- Seals a small cable-entry cover to a motor housing against splashes of oily coolant.
- The cover's rebate is 21.7 mm in x, 29.7 in y and 0.8 deep, with 1 mm corners; a metal rim round it rests on the housing. Datum: its centre.
- Inside the rebate the cover is hollow from x = −8.6 to 8.6 and y = −7.8 to 12.6, except for a screw boss beyond x = 2.45, y = 6.7.
- Three M3 screws pass at (±7.25, −11.5) and (7.25, 11.5).
- A rubber cable bush, 9.67 wide at the housing, enters through the middle of the −y side and interrupts the rebate.
- 18,000 a year.

Oily coolant calls for nitrile, and a flat shape can be cut from sheet on a steel-rule die. The sheet is 1 mm thick. The rebate closes it to 0.8 mm, a squeeze of a fifth, and the metal rim prevents more.

Squeezed rubber has to go somewhere, so the outline is 21.3 × 29.3 mm and leaves 0.2 mm all round. The inner edge follows the hollow, which gives a band about 2 mm wide, broader round the boss and on the bush's side.

The ring cannot be closed, because the bush crosses it. I leave it open by 9.4 mm. The bush is 9.67 mm wide there, so both ends press on it by 0.14 mm and the seal carries on from one rubber to the other. The screw holes are 3.2 mm, and the screws keep the two open ends in place.

The model, in build123d:

```python
"""Block gasket."""

from build123d import *

GASKET_T = 1
GASKET_ROOM = 0.2
BLOCK_L = 24
BLOCK_W = 32
BLOCK_WALL = 3.4
BLOCK_RIM = 1.15
BLOCK_SCREW = (7.25, 11.5)
MOUTH_R, MOUTH_L = 4.5, 7.2  # the lead's way into a block


def pair(point):
    return [(-point[0], point[1]), point]


BLOCK_HOLES = [*pair((BLOCK_SCREW[0], -BLOCK_SCREW[1])), BLOCK_SCREW]


def outline(points, plane=Plane.XY):
    """A sketch through corners (u, v) or (u, v, corner radius)."""
    with BuildSketch(plane) as sketch:
        Polygon(*[p[:2] for p in points], align=None)
        for u, v, radius in (p for p in points if len(p) > 2):
            fillet(sketch.vertices().sort_by_distance((u, v, 0))[0], radius)
    return sketch.sketch


def block_room():
    """Inside of an outlet block at its underside, past the screw bosses."""
    x, y, near = BLOCK_L / 2 - BLOCK_WALL, BLOCK_W / 2 - BLOCK_WALL, MOUTH_L - BLOCK_W / 2 + 1
    boss = (BLOCK_SCREW[0] - 4.8, BLOCK_SCREW[1] - 4.8)
    return [(-x, near, 1.5), (x, near, 1.5), (x, boss[1], 1.5), (*boss, 3), (boss[0], y, 1.5), (-x, y, 1.5)]


def block_gasket_outline():
    """Open at the mouth, where both its ends press on the bush."""
    x, y, gap = BLOCK_L / 2 - BLOCK_RIM - GASKET_ROOM, BLOCK_W / 2 - BLOCK_RIM - GASKET_ROOM, MOUTH_R + 0.2
    room = block_room()
    return [(-x, -y, 1.2), (-gap, -y), (-gap, room[0][1]), *room[:1], *room[:1:-1], room[1], (gap, room[0][1]), (gap, -y), (x, -y, 1.2), (x, y, 1.2), (-x, y, 1.2)]


with BuildPart() as gasket:
    with BuildSketch():
        add(outline(block_gasket_outline()))
        with Locations(BLOCK_HOLES):
            Circle(3.2 / 2, mode=Mode.SUBTRACT)
    extrude(amount=GASKET_T)

result = gasket.part
```
